We need the magnetic core for a 300/5 A metering transformer. A single bar through its middle carries 300 A at 50 Hz. The secondary, 60 turns wound round the core, must deliver 1.3 V at full burden. The core may use no more than about 0.7% of the primary ampere-turns, since the turns can correct only part of that.

Insulating caps and the windings go round it on all sides. They leave a ring-shaped room about the bar's axis: 47.4 mm bore, 61.6 mm outside, and 27 mm along the axis. The floors of the two caps lie on the core's end faces, and their rims stay 0.8 mm apart. The bar end is free at installation, so the core never has to open. Quantity: 100,000 a year.

The exciting current decides everything here, so the core is an unbroken ring with no air gap across the flux. It is wound from 0.27 mm grain-oriented strip, which keeps the steel's easy direction along the flux all the way round.

The ring is 61 outside, 48 bore and 27 wide. That leaves 0.3 mm of play to the caps at the bore and at the rim. Along the axis it fills the room, and the gap between the caps' rims takes up small differences in width. That gives 6.5 x 27 = 175 mm², or about 168 mm² of iron. The flux density is 1.3 / (4.44 x 50 x 60 x 0.000168) = 0.58 T. At an estimated 11.4 A/m over the mean path of 0.171 m, the core takes 1.95 ampere-turns of 300, which is 0.65%. That has to be measured.

Both strip ends are tack welded. Winding strains the steel and spoils its permeability, so the finished ring is annealed and must not be bent or squeezed afterwards.

CAD program (FreeCAD, mm):

```python
"""Core. A ring of wound strip"""

import FreeCAD as App
import Part
from FreeCAD import Vector

CORE_OD, CORE_ID, CORE_W = 61, 48, 27

base = Vector(0, 0, -CORE_W / 2)
core = Part.makeCylinder(CORE_OD / 2, CORE_W, base)
core = core.cut(Part.makeCylinder(CORE_ID / 2, CORE_W, base))

result = core
Part.show(result)
```
